The top cover of a cleaning robot opens for filling and for cleaning its tanks. We build 300 a year and can't pay for large steel moulds.

Lengths run back from the front of the shell, and heights are above the floor.

- The shell below is 717 × 384 mm, with rounded corners. Its upper edge climbs from 700 mm at the front to 763 mm at 526 mm back, and ends at 757 mm.
- A fixed lidar collar, 74 mm across, stands on the centre line 498 mm back, from 848 mm up. It keeps this width up to 852.5 mm and narrows above. The lid must open past it.
- A turbine reaches 832 mm up, 75 mm right of centre, from 360 to 410 mm back.
- The hinge's axis is about 727 mm back and 770 mm up. Its four M4 screws are 699 mm back, 25 and 65 mm each side.
- A 22 mm stop button sits 691 mm back and 108 mm left. A 16 mm button sits 653 mm back and 85 mm left.
- An aerial sits on the centre line 581 mm back, and its lead goes through the lid. Microphones need sound holes on the centre line 431 mm back, and 498 mm back and 62 mm right.
- One hand lifts it, at a notch in the shell's right side 151 mm back. Water must run off.

The lid must rise over the turbine and still meet a low, sloping edge, so it curves both ways and can't be bent from sheet. Vacuum forming in ABS needs only a one-sided mould, which 300 a year can carry. The skin has about 1.2 times the area of its plan, so a 3 mm sheet would thin to about 2.5 mm. For the drawn 3 mm it takes 4 mm sheet, which leaves about 3.3 mm on average, over a male mould that holds the inside to size. The edge and holes are routed afterwards.

The crest is flat at 851 mm. Its inside is then 848 mm at most, and the skin falls away gently to clear the turbine. All sides slope down, so water runs off everywhere but on the small flat crest. From there it would run into the machine through the 2.5 mm gap round the collar, if the lidar opening had a plain edge, and through the small holes, if they were left open. So the mould turns the edge of the lidar opening up into a lip, 3 mm above the crest. A self-adhesive waterproof acoustic membrane, 20 mm across, is stuck under each group of small holes. Drops that fall on the collar or straight into the gap will still get in. The rim and the lip lean in by 3° to leave the mould. The upper crease is rounded to 12 mm and the eaves to 6 mm.

The lidar opening is 79 mm at the top of its lip and slightly wider below, so it is at least 2.5 mm clear all round. As the lid swings up it moves rearward by about a third of its rise, and this gap lets its front edge pass the collar. The buttons have 22.5 and 16.5 mm holes. There is also an 8 mm lead hole, and two groups of six small holes.

CAD program (FreeCAD, mm):

```python
"""Lid. x runs rearward from 9 mm ahead of the shell's front, y to the right from the centre line, and z up from the floor."""

import math
import FreeCAD as App
import Part
from FreeCAD import Vector

CLEAR = {3: 3.4, 4: 4.5, 5: 5.5, 6: 6.6, 8: 9, 10: 11}  # ISO 273 medium


def sin(degrees):
    return math.sin(math.radians(degrees))


def cos(degrees):
    return math.cos(math.radians(degrees))


def grid(us, vs):
    return [(u, v) for u in us for v in vs]


def pair(half, about=0):
    return about - half, about + half


WALL = 6  # thickness of the shell, and of the skirts, a second skin outside it lower down
NOSE_X, TAIL_X, HALF_WIDTH, CORNER_R = 3, 732, 198, 68  # over the skirts, so one WALL outside the shell
BOW_R, BOW_ANGLE, BOW_FLAT = 600, 7, 7  # the nose is bowed on each side of its flat middle
PANEL_Y = HALF_WIDTH - WALL
CORNER_Y = HALF_WIDTH - CORNER_R
TAIL_CORNER_X = TAIL_X - CORNER_R
NOSE_FLAT = CORNER_Y - (BOW_R - CORNER_R) * sin(BOW_ANGLE) - BOW_FLAT * cos(BOW_ANGLE)
LID_SEAM = [(0, 700), (20, 700.5), (78, 708), (172, 723), (293, 741), (374, 752), (454, 760), (535, 763), (608, 763), (740, 757)]
LID_WALL, LID_DRAFT, CREASE_R, EAVE_R, CREST_Z = 3, 3, 12, 6, 851
LID_ROWS = [  # x, crown, half width and height of the crease, height at the side
    (0, 704, 122, 703, 681), (22, 715, 145, 713, 693), (48, 727, 163, 724, 706), (82, 742, 171, 739, 719),
    (130, 762, 167, 759, 730), (186, 784, 155, 781, 740), (250, 806, 138, 803, 751), (315, 824, 121, 821, 762),
    (380, 840, 105, 837, 773), (440, 851, 92, 848, 783), (500, 855, 85, 852, 786), (560, 846, 93, 844, 784),
    (610, 830, 108, 829, 779), (655, 813, 121, 812, 773), (695, 790, 130, 789, 760), (736, 762, 130, 761, 739)]
LID_LEAF_X = 708
LID_HINGE_YS = (-65, -25, 25, 65)
LEAF_GASKET = (1, 0.8)
GRILLE_HOLE = 2.5
LEAD_D = 8
LIDAR_X = 507
COLLAR_D = 74
COLLAR_GAP = 2.5
LIDAR_LIP = 3  # height over the crest; it keeps the crest's water out of the gap
STOP_BUTTON, STOP_HOLE, POWER_BUTTON, POWER_HOLE = (700, -108), 22.5, (662, -85), 16.5
AERIAL_X, MICROPHONES = 590, [hole for x, y in ((440, 0), (LIDAR_X, 62)) for hole in grid((x - 5, x, x + 5), pair(2.5, y))]
TOP_SHELF_Z = 606
FAR = 1000


def arc(a, b, c):
    return Part.Arc(a, b, c).toShape()


def plan(inset):
    """The shell's outline from above, so far inside the skirts."""
    r, bow_r = CORNER_R - inset, BOW_R - inset
    flat = Vector(NOSE_X + inset, NOSE_FLAT, 0)
    bow = flat + Vector(bow_r, 0, 0)  # centre of the bow
    bow_end = bow + Vector(-cos(BOW_ANGLE), sin(BOW_ANGLE), 0) * bow_r
    land = bow_end + Vector(sin(BOW_ANGLE), cos(BOW_ANGLE), 0) * BOW_FLAT
    nose = land + Vector(cos(BOW_ANGLE), -sin(BOW_ANGLE), 0) * r  # centre of the front corner
    tail = Vector(TAIL_CORNER_X, CORNER_Y, 0)  # centre of the rear corner
    middle = (90 + 180 - BOW_ANGLE) / 2
    right = [
        flat, bow + Vector(-cos(BOW_ANGLE / 2), sin(BOW_ANGLE / 2), 0) * bow_r, bow_end,
        land, nose + Vector(cos(middle), sin(middle), 0) * r, nose + Vector(0, r, 0),
        tail + Vector(0, r, 0), tail + Vector(cos(45), sin(45), 0) * r, tail + Vector(r, 0, 0)]
    left = [Vector(p.x, -p.y, 0) for p in reversed(right)]
    edges = []
    for p, following in ((right, left), (left, right)):
        edges += [
            arc(*p[0:3]), Part.makeLine(p[2], p[3]),
            arc(*p[3:6]), Part.makeLine(p[5], p[6]),
            arc(*p[6:9]), Part.makeLine(p[8], following[0])]
    return Part.Wire(edges)


def under_lid():
    """The side view of all that lies below the lid's seam."""
    points = [Vector(x, 0, z) for x, z in LID_SEAM]
    seam = Part.BSplineCurve()
    seam.interpolate(points)
    rest = Part.makePolygon([points[-1], Vector(points[-1].x, 0, 0), Vector(0, 0, 0), points[0]])
    return Part.Face(Part.Wire([seam.toShape()] + rest.Edges))


def pierce(places, d, depth):
    """Round cutters, square to the skin at each place."""
    drill = Part.makeCylinder(d / 2, 2 * depth, Vector(0, 0, -depth))
    return [drill.transformed(place.toMatrix()) for place in places]


def lid_section(k, wall):
    """Row k of the hump, or of the room that lies one wall inside it."""
    x, crown, half, crease, edge = LID_ROWS[k]
    before, after = LID_ROWS[max(k - 1, 0)], LID_ROWS[min(k + 1, len(LID_ROWS) - 1)]
    rise, spread, climb, lift = ((b - a) / (after[0] - before[0]) for a, b in zip(before[1:], after[1:]))
    fall = (crease - edge) / (PANEL_Y - half)
    top, side = wall * math.hypot(1, rise), wall * math.hypot(1, fall, (climb + fall * spread + lift) / 2)
    knee = Vector(x, half - (side - top) / fall, crease - top)
    eave = Vector(x, HALF_WIDTH, edge - side - fall * WALL)
    belly = (knee + eave) * 0.5 + Vector(0, 0, (eave.y - knee.y) / 40)
    summit = Vector(x, 0, crown - top)
    foot = Vector(x, HALF_WIDTH, TOP_SHELF_Z)

    # the crease is a round that touches the arcs of the crown and of the slope
    r = CREASE_R - wall
    over, slope = arc(Vector(x, -knee.y, knee.z), summit, knee).Curve, arc(knee, belly, eave).Curve
    a, b = over.Center, slope.Center
    ra, rb = over.Radius - r, slope.Radius - r
    d = (b - a).Length
    along = (b - a) * (1 / d)
    aside = Vector(1, 0, 0).cross(along)
    t = (ra ** 2 - rb ** 2 + d ** 2) / (2 * d)
    h = math.sqrt(ra ** 2 - t ** 2)
    centre = min((a + along * t + aside * s for s in (-h, h)), key=lambda c: (c - knee).Length)
    start = a + (centre - a) * (over.Radius / ra)
    end = b + (centre - b) * (slope.Radius / rb)
    middle = centre + (knee - centre) * (r / (knee - centre).Length)

    def left(p):
        return Vector(p.x, -p.y, p.z)

    return Part.Wire([
        arc(left(start), summit, start),
        arc(start, middle, end),
        arc(end, belly, eave),
        Part.makeLine(eave, foot),
        Part.makeLine(foot, left(foot)),
        Part.makeLine(left(foot), left(eave)),
        arc(left(eave), left(belly), left(end)),
        arc(left(end), left(middle), left(start))])


def steepness(face):
    """The upward part of the normal at the middle of a face."""
    u0, u1, v0, v1 = face.ParameterRange
    return abs(face.normalAt((u0 + u1) / 2, (v0 + v1) / 2).z)


def lid_body(wall):
    """The hump, cut to the shell's outline by a drafted rim that climbs with the seam, and flat at its crest."""
    (x0, z0), (x1, z1) = LID_SEAM[1], LID_SEAM[-3]
    rims = [plan(WALL + wall + height * sin(LID_DRAFT)).transformGeometry(App.Matrix(
        1, 0, 0, 0,
        0, 1, 0, 0,
        (z1 - z0) / (x1 - x0), 0, 1, z0 + height,
        0, 0, 0, 1)) for height in (-100, 130)]
    hump = Part.makeLoft([lid_section(k, wall) for k in range(len(LID_ROWS))], True, False, False, 8)
    body = hump.common(Part.makeLoft(rims, True, True)).Solids[0]
    slopes = [edge for face in body.Faces if steepness(face) > 0.2 and face.CenterOfMass.z > LID_SEAM[0][1] for edge in face.Edges]
    sides = [edge for face in body.Faces if steepness(face) < 0.2 for edge in face.Edges]
    eaves = [edge for edge in slopes if any(edge.isSame(other) for other in sides)]
    body = body.makeFillet(EAVE_R - wall, eaves)
    return body.cut(Part.makeBox(FAR, FAR, FAR, Vector(0, -FAR / 2, CREST_Z - wall)))


LID_BODY = lid_body(0)


def on_lid(x, y):
    """A place on the lid, square to its skin."""
    inside = Part.makeLine(Vector(x, y, 0), Vector(x, y, FAR)).common(LID_BODY)
    point = max((v.Point for v in inside.Vertexes), key=lambda p: p.z)
    vertex = Part.Vertex(point)
    face = min(LID_BODY.Faces, key=lambda f: f.distToShape(vertex)[0])
    normal = face.normalAt(*face.Surface.parameter(point))
    if normal.z < 0:
        normal = normal * -1
    x_way = Vector(0, 1, 0).cross(normal)
    return App.Placement(point, App.Rotation(x_way, normal.cross(x_way), normal, "ZXY"))


def lid_leaf():
    """The seat of the hinge's leaf on its gasket; x runs down the slope to the knuckle."""
    return on_lid(LID_LEAF_X, 0) * App.Placement(Vector(0, 0, LEAF_GASKET[1]), App.Rotation())


def make_lid():
    # the lidar's opening, with its lip: the lid opens clear of the collar
    r, height = COLLAR_D / 2 + COLLAR_GAP, LIDAR_LIP + 2 * WALL  # from the lip's top down into the room under the skin
    lip, opening = [
        Part.makeCone(r + out + height * sin(LID_DRAFT), r + out, height, Vector(LIDAR_X, 0, CREST_Z + LIDAR_LIP - height))
        for out in (LID_WALL, 0)]
    lid = LID_BODY.fuse(lip).cut(opening)
    lid = lid.cut(lid_body(LID_WALL))
    below = under_lid()
    lid = lid.cut([below.extrude(Vector(0, y, 0)) for y in pair(FAR)])
    # a waterproof membrane is stuck under each group
    holes = [Part.makeCylinder(GRILLE_HOLE / 2, 2 * FAR, Vector(x, y, -FAR)) for x, y in MICROPHONES]
    leaf = lid_leaf()
    holes += pierce([leaf * App.Placement(Vector(0, y, 0), App.Rotation()) for y in LID_HINGE_YS], CLEAR[4], 2 * LID_WALL)
    holes += pierce([on_lid(AERIAL_X, 0)], LEAD_D, 2 * LID_WALL)
    holes += pierce([on_lid(*STOP_BUTTON)], STOP_HOLE, 2 * LID_WALL)
    holes += pierce([on_lid(*POWER_BUTTON)], POWER_HOLE, 2 * LID_WALL)
    return lid.cut(holes)


result = make_lid()
Part.show(result)
```
